A robot's battery stands on a tray, whose 14 mm high lips hold it at both ends of its length, and must not jump or slide sideways.
- Battery: 144 long, 124 wide, 90 mm high, 3 kg. Two plugs on top leave the middle 72 mm of its length free.
- A 3 mm foam pad between battery and strap is to be squeezed to 2 mm.
- Fixing: two M4 screws come up through the tray, 75 mm either side of the battery's middle, across its width. Only their heads below can be reached.
- Battery, tray and strap pass together through an opening 170 mm wide.
- Load: 150 N upward or sideways in a knock.
- Inside a closed, dry bay; 50 a year.

A hat-shaped strap holds the battery down and sideways with one piece. It is cut from 2 mm 5052-H32, which folds without cracking, and bent four times.

Inside it is 125 mm wide, 0.5 mm clear of the battery on each side. It is 92 mm high, so the pad is squeezed to 2 mm. The feet end 82 mm from the middle and pass the 170 mm opening with 3 mm to spare on each side.

The screws can only be turned from below, so each foot has a 5.4 mm hole for a self-clinching M4 nut. These holes are drilled after bending.

A width of 40 mm stays 16 mm clear of either plug. With 150 N pushing up over the 125 mm span, the top bends at about 88 MPa even if its ends are taken as free, well below the sheet's yield.

The model, in FreeCAD:

```python
"""Battery strap. The tray's top, on which the feet stand, is at z = 135; the battery's middle is at x = y = 0, with its length along x."""

import FreeCAD as App
import Part
from FreeCAD import Vector

CLINCH_HOLE = 5.4
FLOOR = 135
FOAM_GAP = 2
TRAY_T = 2
BATTERY = (144, 124, 90)
STRAP_W, STRAP_FOOT, STRAP_SCREW_Y = 40, 82, 75
SIGNS = (-1, 1)


def rounded(line, radii):
    """The edges of a polyline in y and z whose right-angled corners are rounded."""
    points = [Vector(-STRAP_W / 2, y, z) for y, z in line]
    edges, start = [], points[0]
    for before, corner, after, r in zip(points, points[1:], points[2:], radii):
        a = corner + (before - corner).normalize() * r
        b = corner + (after - corner).normalize() * r
        centre = a + b - corner
        middle = centre + (corner - centre).normalize() * r
        edges += [Part.LineSegment(start, a).toShape(), Part.Arc(a, middle, b).toShape()]
        start = b
    return edges + [Part.LineSegment(start, points[-1]).toShape()]


def both_sides(side):
    return side + [(-y, z) for y, z in side[::-1]]


FRAME_Z = FLOOR + TRAY_T
BATTERY_TOP = FLOOR + BATTERY[2]
STRAP_SIDE = [(-STRAP_FOOT, FLOOR), (-BATTERY[1] / 2 - 0.5, FLOOR), (-BATTERY[1] / 2 - 0.5, BATTERY_TOP + FOAM_GAP)]
STRAP_OUTSIDE = [
    (-STRAP_FOOT, FRAME_Z),
    (-BATTERY[1] / 2 - 0.5 - TRAY_T, FRAME_Z),
    (-BATTERY[1] / 2 - 0.5 - TRAY_T, BATTERY_TOP + FOAM_GAP + TRAY_T),
]


def make_battery_strap():
    inner, outer = TRAY_T, 2 * TRAY_T  # the radii inside and outside the bends
    low_end, high_end = [
        Part.LineSegment(
            Vector(-STRAP_W / 2, s * STRAP_FOOT, FLOOR), Vector(-STRAP_W / 2, s * STRAP_FOOT, FRAME_Z)
        ).toShape()
        for s in SIGNS
    ]
    inside = rounded(both_sides(STRAP_SIDE), [outer, inner, inner, outer])
    outside = rounded(both_sides(STRAP_OUTSIDE)[::-1], [inner, outer, outer, inner])
    section = Part.Face(Part.Wire(inside + [high_end] + outside + [low_end]))
    strap = section.extrude(Vector(STRAP_W, 0, 0))
    holes = [
        Part.makeCylinder(CLINCH_HOLE / 2, TRAY_T, Vector(0, s * STRAP_SCREW_Y, FRAME_Z), Vector(0, 0, -1))
        for s in SIGNS
    ]
    return strap.cut(holes)


result = make_battery_strap()
Part.show(result)
```
